- Two arms carry the service lid of an outdoor robot and swing it up and back by 100°.
- Datum: the pivot axis, which lies under the fixed deck behind the lid's opening.
- At the pivot, a flanged bush presses into the arm; its body is 14.1 mm across and 6 mm long.
- On the lid's bracket, two M6 threads: 153 mm ahead and 26 below, and 193 ahead and 28 below.
- The deck's edge is in the way: it lies 96 mm ahead of the pivot, from 17 to 21 mm above it. The arm must miss it through the whole swing.
- Force at the pivot: up to 70 N in the plane of the swing.
- Rain and wet grass; 600 a year.

A straight arm would hit the deck's edge after some 15° of swing. The arm therefore drops from the pivot, then follows an arc of 121 mm radius about it, and only then runs to the lid. An arc centred on the pivot keeps its distance while it turns: its inner side is at 112 mm, and the deck's edge reaches 98 mm, so 14 mm stays free along the neck. The wider end at the lid begins with a round of 12 mm radius, which reaches in to 109 mm and passes the edge with 11 mm to spare. Fully open, the straight leg still passes about 5 mm under the edge.

The shape is flat, so it is laser-cut from 6 mm aluminium, which matches the bush's length. The neck is 18 mm wide. Its stress is 70 × 121 / (6 × 18² / 6) = 26 MPa, far below yield. The end at the lid widens to 24 mm round the screw holes. The bush's seat is reamed to 14 mm, for a press fit of 0.1 mm.

The model, in CadQuery:

```python
"""Hinge arm. A swan neck: it carries the lid clear round the deck's edge. The pivot axis is z; x runs back and y up, with the lid shut."""

from math import atan2, cos, degrees, radians, sin, sqrt
import cadquery as cq

SHELL_WALL = 3.5  # what 6 mm sheet thins to
DECK_R, DECK_TOP = 4700, (0, 250, 451)
LID_WALL = 3.7
HINGE_X = 240
HINGE_Y = 150
HINGE_ON_LID = -25
HINGE_DEPTHS = (20, 40)
HINGE_PITCH = 40
GLUE_LINE = 0.15
NECK_R, NECK_W, NECK_ARC, ARM_T = 121, 18, (12, 98), 6
M6_HOLE = 6.6
BUSH_SEAT = 14
BUSH_FLANGE = 4
SIDES = (-1, 1)


def polar(radius, angle):
    return cq.Vector(radius * cos(radians(angle)), radius * sin(radians(angle)), 0)


def on_deck(x, y, below=0):
    """The point of the deck over (x, y), or of a face that lies so far below it."""
    return cq.Vector(x, y, DECK_CENTRE.z + sqrt((DECK_R - below) ** 2 - x ** 2 - (y - DECK_CENTRE.y) ** 2))


def under_deck(side, x, y, wall):
    """The place of a hinge bracket that is bonded under the deck or the lid."""
    at = on_deck(side * x, y, wall + GLUE_LINE)
    return cq.Plane(at, (side, 0, 0), (0, y - DECK_CENTRE.y, at.z - DECK_CENTRE.z))


def bar(a, b, width):
    """A round-ended bar of the arm's thickness from point a to point b."""
    middle, line = (a + b) * 0.5, b - a
    return (
        cq.Workplane("XY")
        .moveTo(middle.x, middle.y)
        .slot2D(line.Length + width, width, degrees(atan2(line.y, line.x)))
        .extrude(ARM_T / 2, both=True)
    )


DECK_CENTRE = cq.Vector(*DECK_TOP) - cq.Vector(0, 0, DECK_R)
SHELL_BRACKET = under_deck(1, HINGE_X, HINGE_Y, SHELL_WALL)
LID_BRACKET = under_deck(1, HINGE_X - BUSH_FLANGE, HINGE_ON_LID, LID_WALL)
LID_PIVOT = SHELL_BRACKET.toWorldCoords((0, 0, -HINGE_DEPTHS[0]))
BRACKET_HOLES = [(0, s * HINGE_PITCH / 2, -HINGE_DEPTHS[1]) for s in SIDES]

holes = [LID_BRACKET.toWorldCoords(hole) - LID_PIVOT for hole in BRACKET_HOLES]
eyes = [cq.Vector(hole.y, hole.z, 0) for hole in holes]

first, mid, last = [180 + a for a in (NECK_ARC[0], sum(NECK_ARC) / 2, NECK_ARC[1])]
start, end = polar(NECK_R, first), polar(NECK_R, last)
inner, outer = NECK_R - NECK_W / 2, NECK_R + NECK_W / 2
corner = polar(outer, first)

neck = (
    cq.Workplane("XY")
    .moveTo(corner.x, corner.y)
    .threePointArc(polar(outer, mid), polar(outer, last))
    .threePointArc(end + polar(NECK_W / 2, last + 90), polar(inner, last))
    .threePointArc(polar(inner, mid), polar(inner, first))
    .threePointArc(start + polar(NECK_W / 2, first - 90), corner)
    .close()
    .extrude(ARM_T / 2, both=True)
)

result = (
    cq.Workplane("XY")
    .circle(14)
    .extrude(ARM_T / 2, both=True)
    .union(bar(cq.Vector(0, 0, 0), end, NECK_W))
    .union(neck)
    .union(bar(start, eyes[0], NECK_W + 6))
    .cut(cq.Workplane("XY").circle(BUSH_SEAT / 2).extrude(ARM_T, both=True))
    .cut(cq.Workplane("XY").pushPoints(eyes).circle(M6_HOLE / 2).extrude(ARM_T, both=True))
)
```
